This part carries the two front dampers from which a drone's camera hangs. Origin: the camera's pan axis at roof level; x sideways, y to the rear, z up, in mm.

- It stands on two flat posts, 7.4 across, at (±34, 3), top at z = 6.5. Screws of 2.9 mm come from above.
- Dampers button into it at (±47.2, -47.2, 51.9). Their necks are 7 across and 3 long, and lean 25° toward the pan axis as they rise.
- The sprung frame's bars pass below along the diagonals, with their tops at z = 29.7, 58.6 from the axis. Stop them after 3 to 4 mm of upward bounce.
- Keep free: radius 24 round the pan axis; and, where the camera's arm sweeps, everything above z = 52 within radius 45 and above z = 63 beyond it.
- Load: 9 N down at each damper, from 0.9 kg at 2 g on the front pair.
- Outdoors; 5,000 a year.

The dampers sit well ahead of and above the feet, so this is an open frame in space. Die-cast A380 makes it in one piece; welding small bars would need a fixture and leave scatter at the eyes. The parting line climbs along the bars, and the eyes and feet are drilled afterwards.

Two legs, 4.6 mm wide, rise from the feet to a 4.4 mm cross bar. From each leg a brace forks off at 60 % of the slope and meets the bar 7 mm from its middle. A damper's 9 N acts 44 mm ahead of the leg's lower bend: 0.4 N m, or roughly 45 MPa in the sloping leg.

The eyes are 16 mm across with 7 mm holes, 3 mm thick to match the damper necks. Pins reach 15 mm down from the bar's ends to z = 33.1 and stop the sprung frame after 3.4 mm. Shorter pins point up.

The model, in build123d:

```python
"""Front trestle."""

import math
from build123d import *

FRONT_FOOT = (34, 3)
FOOT_TOP = 13
FOOT_SPLIT = 6.5
ROD = 4.4
DAMPER_R, DAMPER_Z, DAMPER_LEAN, DAMPER_SPAN, EYE_T, EYE_NODE, DAMPER_NECK = 76, 32, 25, 22, 3, 9, 7
STOP_PINS = (12, -15)
BRACE_X = 7
FRONT_FORK = 0.6
ADD = Mode.ADD
CUT = Mode.SUBTRACT
FRONT = Plane.XZ


def both(points):
    """The points and their mirror images across the centre line."""
    return [(side * x, y) for x, y in points for side in (1, -1)]


def corners(points):
    """Each corner with its radius and the directions of the edges that meet there."""
    spots = [Vector(p[0], p[1]) for p in points]
    for k, p in enumerate(points):
        yield spots[k], p[2] if len(p) > 2 else 0, (spots[k] - spots[k - 1]).normalized(), (spots[(k + 1) % len(spots)] - spots[k]).normalized()


def sketch(points):
    """A face from corners (x, y) and rounded corners (x, y, radius)."""
    edges, ends = [], []
    for spot, r, before, after in corners(points):
        half = math.acos(max(-1, min(1, before.dot(after)))) / 2
        start, end = spot - before * r * math.tan(half), spot + after * r * math.tan(half)
        ends.append((start, end, r and Edge.make_three_point_arc(start, spot + (after - before).normalized() * r * (1 / math.cos(half) - 1), end)))
    for (_, end, arc), (start, _, _) in zip(ends, ends[1:] + ends[:1]):
        edges += [arc] if arc else []
        edges += [Edge.make_line(end, start)] if (start - end).length > 1e-6 else []
    return Face(Wire(edges))


def lofted(rows, on=Plane.XY, mode=ADD):
    """Loft through rows of (height, outline)."""
    loft([on.offset(z) * sketch(points) for z, points in rows], ruled=True, mode=mode)


def posts(spots, d, start, end, draft=0, on=Plane.XY, mode=ADD):
    """A pattern of round bosses, d across at their start."""
    length, way = abs(end - start), on.z_dir * math.copysign(1, end - start)
    tip = d / 2 - length * math.tan(math.radians(draft))
    seats = [Plane(on.from_local_coords((x, y, start)), x_dir=on.x_dir, z_dir=way) for x, y in spots]
    add([Solid.make_cone(d / 2, tip, length, seat) if draft else Solid.make_cylinder(d / 2, length, seat) for seat in seats], mode=mode)


def holes(spots, d, start, end, draft=0, on=Plane.XY):
    posts(spots, d, start, end, draft, on, CUT)


def turned(profile, on=Plane.XY, mode=ADD):
    """Revolve a profile of (radius, height) about the plane's normal."""
    revolve(on * (Plane.XZ * sketch(profile)), Axis(on.origin, on.z_dir), mode=mode)


CENTRE = [(0, 0)]
DAMPERS = [Rot(0, 0, turn) * Pos(DAMPER_R, 0, DAMPER_Z) * Rot(0, -DAMPER_LEAN, 0) for turn in (-45, -135, 45, 135)]  # lower ends of all four dampers, the front pair first


def rods(lines):
    """Round bars with a ball at each node."""
    with Locations(*sorted({node for line in lines for node in line})):
        Sphere(ROD / 2 + 1)
    for start, end in lines:
        posts(CENTRE, ROD, 1, (Vector(end) - Vector(start)).length - 1, on=Plane(start, z_dir=Vector(end) - Vector(start)))


def damper_eye(seat, as_cast):
    turned([(0, -EYE_T / 2), (7, -EYE_T / 2), (8, 0), (7, EYE_T / 2), (0, EYE_T / 2)], Plane(seat))
    if not as_cast:
        holes(CENTRE, DAMPER_NECK, -EYE_T, EYE_T, on=Plane(seat))


HORNS = [seat * Pos(0, 0, DAMPER_SPAN) for seat in DAMPERS]
HORN_X, _, HORN_Z = (HORNS[2] * Pos(-EYE_NODE, 0)).position  # where a horn's eye meets its cross bar


def stop_pins(way):
    """Pins at the cross bar's ends; the long ones, which point down, stop the sprung frame's upward bounce."""
    for reach in STOP_PINS:
        posts(both([(HORN_X, way * HORN_X)]), 4, HORN_Z, HORN_Z + reach, 2)


KNEE_Z = (FOOT_SPLIT + FOOT_TOP) / 2
FRONT_LEG = [(*FRONT_FOOT, KNEE_Z), (34, -3, KNEE_Z), (30, 3 - HORN_X, HORN_Z), (30, -HORN_X, HORN_Z)]
as_cast = False
way = -1
leg = FRONT_LEG
foot = FRONT_FOOT
fork = FRONT_FORK
horns = HORNS[:2]
as_cast = as_cast

root = Vector(leg[1]) * (1 - fork) + Vector(leg[2]) * fork
section = [(0, -3.8, 1), (1.9, -2.2, 1), (2.3, 0), (1.9, 2.2, 1), (0, 3.8, 1), (-1.9, 2.2, 1), (-2.3, 0), (-1.9, -2.2, 1)]
with BuildPart() as trestle:
    rods([[(side * HORN_X, way * HORN_X, HORN_Z) for side in (1, -1)]])
    for side in (1, -1):
        lofted([(-y, [(side * x + p[0] * k, z + p[1] * k, *p[2:]) for p in section]) for (x, y, z), k in zip(leg, (0.7, 1, 1, 0.58))], FRONT)
        brace = zip((root.X, BRACE_X, BRACE_X), (root, *leg[2:]), (0.72, 0.72, 0.55))
        lofted([(-y, [(side * x + p[0] * k, z + p[1] * k, *p[2:]) for p in section]) for x, (_, y, z), k in brace], FRONT)
    for end in (FOOT_SPLIT, FOOT_TOP):
        posts(both([foot]), 7.6, KNEE_Z, end, 3)
    stop_pins(way)
    for horn in horns:
        damper_eye(horn, as_cast)
    if not as_cast:
        holes(both([foot]), 3.2, 0, FOOT_TOP)

result = trestle.part
```
